We need the shaft of a 750 W servo motor. Positions are in mm behind the motor's mounting face; minus is ahead of it.

- Customer's hub: 19 h6 from -35, a 6 x 6 x 25 key seated 3.5 deep, an M6 centre thread. The hub must stop at -4, clear of the motor's pilot.
- Bearing 20 x 47 x 14 from 3 to 17, pressed on.
- Rotor core with end rings: 22 bore, from 24.1 to 76.9; the core has an inner tongue 4 wide and 1.2 high.
- Bearing 15 x 35 x 11 from 85.5 to 96.5, pressed on.
- Brake disc: 14 bore with a flat 6 from the axis, from 104 to 112.
- Sensor hub: 8 bore, from 131.5 to 138, set screw at 135.

It carries 7.2 N m at peak, 390 N across at -17.5 and 150 N inward, at 3000 rpm. The brake holds 3.2 N m. Volume is 20,000 a year.

Six things sit on one line, so the shaft is a row of steps falling both ways from a 26 mm collar. Everything slides on from its own end.

Strength is not the issue: 390 N x 27.5 mm bends the front bearing seat with only 14 MPa. Hard-wearing fits matter more, so I take 42CrMo4 bar, already tempered, turn it, mill the keyways and flats, and grind the seats between centres. No heat treatment follows that could bend it.

The bearing seats are 0.01 mm over size. Each ground seat ends in a relief 1.5 mm wide and 0.2 mm deep, so that the wheel runs out and the ring seats square.

The output keyway is open at the end. A second keyway, 4.06 mm wide, takes the core's tongue. The brake seat is 13.98 mm with a flat at 6 mm; the 7.98 mm tail has a small flat for the set screw. The M6 hole's cone and a small cone in the tail serve as centres.

The customer's hub stops on a ring, not on the shaft. The step from 19 to 20 mm is 0.51 mm high and its 0.4 mm lead-in leaves 0.11 mm of flat, so with the step at -4 a hub with a 0.5 mm chamfer in its bore would run on to -3.6, and one with 1 mm to -3.1, almost on the pilot. I therefore ask the motor's designer for a steel ring, 20 N7 bore, 26 outside and 7 long, pressed on against the front bearing's inner ring before the key goes in; it gives the hub a full face at -4, and stays in place while no hub is on. The shaft's own step lies at -3.5, so that the hub meets only the ring. The motor does not have this ring yet, and must gain it before the shaft is made: without it, a hub with a 1 mm chamfer would now run on to -2.6, past the pilot's face at -3.

CAD program (CadQuery, mm):

```python
"""Shaft."""

import math
import cadquery as cq

TAP_DRILL = {2.5: 2.05, 3: 2.5, 4: 3.3, 6: 5.0}
DRILL_POINT = 118
PILOT_H = 3
FRONT_BEARING, FRONT_BEARING_Z = (20, 47, 14), 3  # 6204
LAND_END = 101
REAR_BEARING = (15, 35, 11)
REAR_BEARING_Z = 85.5
SHAFT_D, SHAFT_OUT = 18.99, 35  # 19 h6
SHOULDER_PROUD = 0.5  # the shaft's front shoulder lies this far ahead of the pilot, and 0.5 behind the face of the pressed-on ring that stops the hub
KEY_W = 6
KEY_L = 25
KEY_SEAT = 3.5
KEYWAY_W = KEY_W - 0.02  # N9
END_TAP, END_DRILL, END_CONE = 14, 18, 7  # M6: depths of thread and drill, width of the 60 degree cone
SEAT_FIT = 0.01  # k5 under the bearings
COLLAR_D, CORE_SEAT_D, NECK_D, BRAKE_SEAT_D, TAIL_D = 26, 22, 19, 13.98, 7.98
BRAKE_SEAT_END, SHAFT_END, BRAKE_FLAT, TAIL_FLAT = 113, 138, 6, 3.5
RELIEF_W, RELIEF_H = 1.5, 0.2  # grinding reliefs
SHEET, SHEETS, STACK_Z = 0.35, 140, 26  # electrical steel
STACK_L = SHEET * SHEETS
STACK_MID, STACK_END = STACK_Z + STACK_L / 2, STACK_Z + STACK_L
BOND = 0.06
BALANCE_T = 1.9
HUB_Z = 131.5


def slope(degrees):
    return math.tan(math.radians(degrees))


def section(corners):
    """Half a section (radius, z) of a round piece."""
    return cq.Workplane("XZ").polyline(corners).close()


def point_length(d):
    return d / 2 / slope(DRILL_POINT / 2)


def tapped_hole(size, thread, drilled):
    """A blind tapped hole from z = 0 down, ending in the drill's point."""
    r = TAP_DRILL[size] / 2
    corners = [(0, 1), (size / 2, 1), (size / 2, -thread), (r, -thread), (r, -drilled), (0, -drilled - point_length(2 * r))]
    return section(corners).revolve(360, (0, 0, 0), (0, 1, 0))


SHAFT_STEPS = [(SHAFT_D, -PILOT_H - SHOULDER_PROUD, True), (FRONT_BEARING[0] + SEAT_FIT, FRONT_BEARING_Z + FRONT_BEARING[2], True), (COLLAR_D, STACK_Z - BALANCE_T, False),
               (CORE_SEAT_D - BOND, STACK_END + BALANCE_T + 0.8, True), (NECK_D, REAR_BEARING_Z, False), (REAR_BEARING[0] + SEAT_FIT, REAR_BEARING_Z + REAR_BEARING[2] + 1, True),
               (BRAKE_SEAT_D, BRAKE_SEAT_END, True), (TAIL_D, SHAFT_END, True)]
CORE_KEY_W, CORE_KEY_H = 4, 1.2  # a tongue of each rotor lamination runs in a keyway
BRAKE_FLAT_Z, TAIL_FLAT_Z = LAND_END - 1, HUB_Z + 0.5
TAIL_CENTRE = 3


def shaft_profile():
    """Each step has a lead-in at its outer end; a ground one has a relief at its shoulder."""
    points, start = [], -SHAFT_OUT
    for d, end, ground in SHAFT_STEPS:
        r, rising = d / 2, end <= STACK_Z
        outer, inner, way = (start, end, 1) if rising else (end, start, -1)
        step = [(r - 0.4, outer), (r, outer + way * 0.4)]
        step += [(r, inner - way * RELIEF_W), (r - RELIEF_H, inner - way * RELIEF_W), (r - RELIEF_H, inner)] if ground else [(r, inner)]
        points, start = points + step[::way], end
    return points


shaft = section(
    [(0, -SHAFT_OUT), *shaft_profile(), (TAIL_CENTRE / 2, SHAFT_END), (0, SHAFT_END - TAIL_CENTRE / 2 / slope(30))]
).revolve(360, (0, 0, 0), (0, 1, 0))
shaft = shaft.cut(tapped_hole(6, END_TAP, END_DRILL).rotate((0, 0, 0), (1, 0, 0), 180).translate((0, 0, -SHAFT_OUT)))
shaft = shaft.cut(
    cq.Workplane(obj=cq.Solid.makeCone(END_CONE / 2, 0, END_CONE / 2 / slope(30), pnt=cq.Vector(0, 0, -SHAFT_OUT)))
)

# Keyway, open at the end
keyway = (
    cq.Workplane("XZ", origin=(0, SHAFT_D / 2 - KEY_SEAT, -SHAFT_OUT))
    .slot2D(2 * KEY_L, KEYWAY_W, 90)
    .extrude(-KEY_W)
)
shaft = shaft.cut(keyway)

# Keyway for the rotor core, and flats for the brake disc and the set screw
core_keyway = (
    cq.Workplane("XZ", origin=(0, CORE_SEAT_D / 2 - CORE_KEY_H - 0.2, STACK_MID + CORE_KEY_W / 2))
    .slot2D(STACK_L + 3 * CORE_KEY_W, CORE_KEY_W + BOND, 90)
    .extrude(-COLLAR_D)
)
brake_flat = cq.Workplane("XY", origin=(0, BRAKE_FLAT, BRAKE_FLAT_Z)).box(
    20, 10 - BRAKE_FLAT, BRAKE_SEAT_END - BRAKE_FLAT_Z, centered=(True, False, False)
)
tail_flat = cq.Workplane("XY", origin=(0, TAIL_FLAT, TAIL_FLAT_Z)).box(
    20, 10 - TAIL_FLAT, SHAFT_END - TAIL_FLAT_Z, centered=(True, False, False)
)
shaft = shaft.cut(core_keyway).cut(brake_flat).cut(tail_flat)

result = shaft
```
